Thin PTFE-insulated wires run round the inside of an aluminium housing in looms of one to three twisted pairs, at most 2.1 mm across. They need holding wherever they cross a rib, clear of the milled edges, and glue does not stick to PTFE.

Each rib has a duct, open at the top, 4.2 mm wide and 11.5 mm deep. The shortest ribs are 10 mm long in the direction of the wires. Two looms share a duct, one above the other, with their centres 2.4 and 8 mm above its floor, and nothing may stand above the duct. The wires are already soldered at one end, so they can't be threaded. The holder must come out again for repairs. Range −20 to 80 °C. Quantity: 4,800 a year, with no mould.

A piece of stock silicone tube does the whole job. The fitter slits it with a knife, closes it round the loom and pushes it down the duct, so no wire is threaded and no glue is needed.

The tube is 4.8 mm outside, 0.6 mm more than the duct's width. The walls squeeze it, and it grips both the duct and the wires. The 1.6 mm bore has to stretch round a full loom of 2.1 mm, and the squeeze narrows it on a single pair, so one size serves every duct.

The 1.6 mm wall keeps the wires off the metal. At 8 mm long, the sleeve stays 1 mm inside each end of the shortest rib. Two fit one above the other: the squeeze makes each taller, about 5.6 mm round a full loom, and the upper one still ends 0.3 mm below the top of the duct. Cutting to length is the only work in the shop.

CAD program (CadQuery, mm):

```python
"""Loom sleeve."""

import cadquery as cq

SLEEVE_D, SLEEVE_BORE, SLEEVE_L = 4.8, 1.6, 8  # slit silicone tube, squeezed in a duct, clamps a loom clear of the metal

# its knife slit is left off
sleeve = (
    cq.Workplane("XY")
    .circle(SLEEVE_D / 2)
    .circle(SLEEVE_BORE / 2)
    .extrude(SLEEVE_L / 2, both=True)
)

result = sleeve
```
